- Floating middle piece of an Oldham coupling between a motor shaft and its encoder. It passes on the angle while the axes lie about 0.1 mm apart.
- Dogs: one on each shaft, at right angles to each other, 4 mm wide and 3 mm long. Each reaches 6 mm to one side of the axis and 3.5 mm to the other. Their tips are 2.4 mm apart; their shoulders 8.4 mm.
- The encoder must go on in one position only.
- Springs: one leaf beside each dog, 9.2 mm long, 2.4 mm wide and 0.86 mm high as it sits, pressing with 10 N. A tang, 1 mm wide and 1.5 mm long, anchors it 4.1 mm from its middle.
- Torque about 25 N mm, up to 3000 rpm, 95 °C.
- The motor's end turns inside a 19 mm hole.
- 30,000 a year.

Two pockets at right angles, small and hot, call for a moulding. PPS-GF40 keeps its shape at 95 °C. The dogs slide in it at every turn, so it is a bearing grade with PTFE, and greased.

The pockets stand back to back on an 18 mm disc. Its web is 1.6 mm thick, which leaves 0.4 mm to each dog's tip. Each pocket is 11 mm long, which leaves the 9.5 mm dog 0.6 mm to the wall at its long end and 0.9 mm at its short one. It is closed on the short side: a dog turned by 180° would need 6 mm where there are 4.4, and doesn't enter.

The closed end has the larger gap because the pocket's upright corners are rounded by 0.6 mm. With a gap of only 0.6 mm, the flat flank would end just where the dog's square edge stands. With the axes 0.1 mm apart the edge would climb the radius by 0.008 mm, which turns the encoder by about 3 minutes of arc. With 0.9 mm the flat runs on for 0.3 mm past the edge, and the dog slides freely.

The width is 4.86 mm at the web: the dog and its leaf. The leaf presses the dog on the opposite wall, which takes out the play. A 1 mm hole through the web grips the tang.

Walls are 1.2 mm, with 0.6 mm radii at their roots except where the leaf stands. Both halves are alike, so the piece fits either way up. The mouths have 0.5 mm lead-ins. The walls have 0.5° of draft inside and out, or 0.03 mm over their 3 mm, as upright ones would drag in the mould. Only the flank that the dog bears on is upright, so that the dog bears over its whole depth, and the last 0.5 mm behind the leaf's foot.

CAD program (FreeCAD, mm):

```python
"""Coupling cross. Two pockets back to back, at right angles; it is the same either way up."""

import math
import FreeCAD as App
import Part
from FreeCAD import Vector

LEAD_IN = 0.5
TAIL_D = 12
DOG_W = 4
DOG_L = 3
DOG_END, DOG_PLAY = 3.5, 0.6  # each dog is cut short at one end and its pocket is closed, so the encoder goes on one way only
DOG_END_PLAY = 0.9  # at the short end, to keep the dog's square edge off the pocket's rounded corner
CROSS_D, CROSS_WEB, CROSS_WALL, CROSS_R = 18, 1.6, 1.2, 0.6
CROSS_DRAFT = 0.5  # on all walls but the flank that the dog bears on
CROSS_L = 2 * DOG_L + CROSS_WEB
LEAF_T = 0.25
LEAF_W = 2.4
LEAF_LEG = 4.2
LEAF_R = 3
LEAF_BEND = 16
TANG_W = 1
LEAF_FOOT = 9.4  # length of the square corner that the leaf stands in


def polar(r, angle):
    return r * math.cos(math.radians(angle)), r * math.sin(math.radians(angle))


LEAF_HALF = LEAF_BEND / 2
LEAF_ROOM = LEAF_R + LEAF_T - polar(LEAF_R, LEAF_HALF)[0] + polar(LEAF_LEG, LEAF_HALF)[1]
LEAF_SEAT = Vector((DOG_END - TAIL_D / 2) / 2, DOG_W / 2, DOG_L - LEAF_W)
CROSS_FLIP = App.Placement(Vector(0, 0, CROSS_L), App.Rotation(Vector(1, 1, 0), 180))  # from the motor's pocket to the encoder's


def leaf_point(side, along, deep):
    """So far along a leg from the bend, and so deep under the face that bears on the dog."""
    across, down = polar(LEAF_R + LEAF_T - deep, LEAF_HALF)[::-1]
    run, rise = polar(along, LEAF_HALF)
    return Vector(side * (across + run), LEAF_R + LEAF_T - down + rise, 0)


def rounded_rectangle(middle, length, width, r, z):
    x, y = length / 2 - r, width / 2 - r
    arcs = []
    for i, (dx, dy) in enumerate([(x, y), (-x, y), (-x, -y), (x, -y)]):
        centre = Vector(middle[0] + dx, middle[1] + dy, z)
        arcs.append(Part.makeCircle(r, centre, Vector(0, 0, 1), 90 * i, 90 * (i + 1)))
    edges = []
    for i, arc in enumerate(arcs):
        edges += [Part.makeLine(arcs[i - 1].Vertexes[-1].Point, arc.Vertexes[0].Point), arc]
    return Part.Wire(edges)


def cross_pocket():
    """Half of the web, and the wall round one dog and its leaf, open at z = 0. The leaf stands in the one corner that isn't rounded."""
    length, width = TAIL_D / 2 + DOG_END + DOG_PLAY + DOG_END_PLAY, DOG_W + LEAF_ROOM
    middle = (LEAF_SEAT.x + (DOG_END_PLAY - DOG_PLAY) / 2, LEAF_ROOM / 2)
    flare = DOG_L * math.tan(math.radians(CROSS_DRAFT))

    web = Part.makeCylinder(CROSS_D / 2, CROSS_WEB / 2, Vector(0, 0, DOG_L))
    wall_l, wall_w, wall_r = length + 2 * CROSS_WALL, width + 2 * CROSS_WALL, CROSS_WALL + CROSS_R
    wall = Part.makeLoft([
        rounded_rectangle(middle, wall_l, wall_w, wall_r, 0),
        rounded_rectangle(middle, wall_l + 2 * flare, wall_w + 2 * flare, wall_r + flare, DOG_L),
    ], True, True)
    half = web.fuse(wall).removeSplitter()
    root = [e for e in half.Edges if abs(e.CenterOfMass.z - DOG_L) < 1e-4 and e.Length < CROSS_D]
    half = half.makeFillet(CROSS_R, root)

    # widens toward the mouth, except at the dog's flank
    room = Part.makeWedge(
        -length / 2 - flare, 0, -width - flare, -width, -length / 2,
        length / 2 + flare, DOG_L, 0, 0, length / 2,
    )
    room.rotate(Vector(0, 0, 0), Vector(1, 0, 0), 90)
    room.translate(Vector(middle[0], -DOG_W / 2, 0))
    room = room.makeFillet(CROSS_R, [e for e in room.Edges if e.CenterOfMass.z > 1e-3])
    # squares the corner under the leaf
    foot = Part.makeBox(LEAF_FOOT, LEAF_ROOM, LEAF_W, LEAF_SEAT - Vector(LEAF_FOOT / 2, 0, 0))
    room = room.fuse(foot).removeSplitter()
    half = half.cut(room)

    mouth = min(half.Faces, key=lambda f: f.CenterOfMass.z)
    rim = min(mouth.Wires, key=lambda w: w.Length)
    return half.makeChamfer(LEAD_IN, rim.Edges)


def tang_pin():
    base = LEAF_SEAT + leaf_point(-1, LEAF_LEG - TANG_W / 2, LEAF_T / 2) + Vector(0, 0, LEAF_W)
    return Part.makeCylinder(TANG_W / 2, CROSS_WEB, base)


pocket, pin = cross_pocket(), tang_pin()
cross = pocket.fuse(pocket.transformed(CROSS_FLIP.toMatrix())).removeSplitter()
cross = cross.cut(pin).cut(pin.transformed(CROSS_FLIP.toMatrix()))

result = cross
Part.show(result)
```
